On top of a robot's inner arm, eight M6 screws tie the arm to its shoulder reducer. Design the lid that hides them and keeps dust out, and that a dealer can take off with a hex key.

The arm is painted aluminium. Its recess is 58.4 mm across and 2.5 mm deep, centred on the shoulder axis. Four M3 threads, 6.5 mm deep, open in the recess floor at the corners of a 34 mm square about that axis. The M6 heads end 0.3 mm below the floor. Nothing should stand above the arm's top, where sleeves and cables would catch. The lid carries no load beyond a hand leaning on it. Indoor use, 600 a year.

A flat disc is enough, since the screw heads already end below the recess floor. It is 58 mm across, for 0.2 mm of play all round, and 2.5 mm thick, so it fills the recess to the arm's top.

Countersunk M3 screws keep the heads flush. Their cones go 1.66 mm deep, which leaves 0.84 mm of straight hole under each. The holes lie 24 mm from the centre, and 1.6 mm of metal remains between each countersink and the rim.

With its screws out, a plain disc would still lie flush in the recess with only 0.2 mm of play round it, and a hex key would find nothing to lift it by. So an M3 thread goes right through the lid, 25 mm from the centre and midway between two screw holes. One of the lid's own screws, M3 x 8, is turned down through it against the recess floor and jacks that edge up, and the screw's head gives a grip to lift the lid by. With the lid on, the recess floor closes the thread from below, so it lets no dust in.

The disc is laser cut from 5052-H32 sheet, then drilled, countersunk and tapped in a jig. The thread is plugged while the lid is painted. Aluminium takes the same paint as the arm and does not rust at the cut edge. A moulded lid would need a tool for a part this plain.

CAD program (CadQuery, mm):

```python
"""Access cap."""

import cadquery as cq

CLEAR = {3: 3.4, 4: 4.5, 5: 5.5, 6: 6.6}
SINK_D = 6.72


def pairs(*places):
    """Each place, and its mirror image across the x axis."""
    return [(x, side * y) for x, y in places for side in (1, -1)]


LID_D, LID_T, LID_HOLES = 58, 2.5, pairs((17, 17), (-17, 17))
JACK_HOLE = (0, 25)  # M3 thread: one of the lid's own screws jacks it out here

cap = (
    cq.Workplane("XY")
    .circle(LID_D / 2)
    .extrude(LID_T)
    .faces(">Z")
    .workplane(origin=(0, 0, LID_T))
    .pushPoints(LID_HOLES)
    .cskHole(CLEAR[3], SINK_D, 90)
    .faces(">Z")
    .workplane(origin=(0, 0, LID_T))
    .pushPoints([JACK_HOLE])
    .hole(3)  # the thread is drawn at its major diameter
)

result = cap
```
